An electrician must be able to override a cover interlock with a screwdriver, through a 12 mm hole in the closed cover. Design the part that he turns; it also carries the interlock lever.

Datum is the lever's upper face. The cover's inner face is 19.5 mm above it, with the hole straight over the pivot. The lever is 3 mm thick, with a hole 8.2 mm across and two flats 6.2 mm apart. Below it come a bush with a 5.3 mm bore, 7.3 mm long, a 1 mm washer and an M5 lock nut 6.2 mm high, all turning together.

The part turns 12 degrees against a spring, which takes about 0.3 Nm. A tug on the cover can also lift the lever with 168 N, 31 mm from the axis.

It must not fall out through the cover. Quantity is 3,000 a year.

Everything here lies on one axis, so the part is turned from free-cutting steel bar; the two flats and the slot are milled afterwards, and it is zinc-plated.

The head is 14 mm across, larger than the 12 mm hole, so it cannot leave through the cover and it also closes the hole from behind. It is 18.5 mm high and ends 1 mm below the cover. A slot 2 mm wide and 2.4 mm deep takes the screwdriver.

Under the head, an 8 mm seat with flats 6 mm apart drives the lever. The seat must be shorter than the lever, so that the nut clamps the lever under the head and not against the seat's end. It is 2.6 mm long, 0.4 mm less than the lever, because 3 mm hot-rolled sheet may be 0.2 mm thin: a seat of 2.9 mm would then stand 0.1 mm proud and leave the lever loose, while this one still ends 0.2 mm short. The tug on the cover tips the lever with 168 x 0.031 = 5.2 Nm; at the head's 7 mm radius, about 745 N of clamping holds it.

The M5 stud is 16 mm long, enough for the last 0.4 mm of the lever and the 14.5 mm of bush, washer and nut.

The model, in build123d:

```python
"""Release screw."""

from build123d import *

DEPTH = 135
SHEET = 1.5
PLATE = 3
BACK = 39.5  # the enclosure's back, in the whole switch's heights
TOP = BACK + DEPTH
DECK_Z, CHAMBER = BACK + 52, 24
ROTOR = Vector(0, 60.5, DECK_Z + CHAMBER)
ROOF = 4
FRAME_Z = ROTOR.Z + CHAMBER + ROOF
BUSH_D = 8
BUSH_FLANGE = (16, 4)
LEVER_Z = FRAME_Z + PLATE + BUSH_FLANGE[1]
RELEASE_D, RELEASE_FLATS, RELEASE_STUD, RELEASE_SLOT = 14, 6, 16, (2, 2.4)
RELEASE_H = TOP - SHEET - 1 - LEVER_Z - PLATE
DOWN = (Align.CENTER, Align.CENTER, Align.MAX)


def flatted(d, flats, square=False):
    """A round with two flats, or four."""
    with BuildSketch() as s:
        Circle(d / 2)
        Rectangle(flats if square else d + 1, flats, mode=Mode.INTERSECT)
    return s.sketch


def turned(*profile):
    """A round piece from its (radius, height) corners."""
    with BuildPart() as p:
        with BuildSketch(Plane.XZ):
            Polygon(*profile, align=None)
        revolve(axis=Axis.Z)
    return p.part


seat = PLATE - 0.4  # shorter than the lever, even in thin sheet, so that the nut clamps the lever
with BuildPart() as p:
    add(turned((0, -seat - RELEASE_STUD), (1.9, -seat - RELEASE_STUD), (2.5, 0.6 - seat - RELEASE_STUD), (2.5, 0), (RELEASE_D / 2, 0),
               (RELEASE_D / 2, RELEASE_H - 0.5), (RELEASE_D / 2 - 0.5, RELEASE_H), (0, RELEASE_H)))
    with BuildSketch():
        add(flatted(BUSH_D, RELEASE_FLATS))
    extrude(amount=-seat)
    with Locations((0, 0, RELEASE_H)):
        Box(RELEASE_SLOT[0], RELEASE_D, RELEASE_SLOT[1], align=DOWN, mode=Mode.SUBTRACT)

result = p.part
```
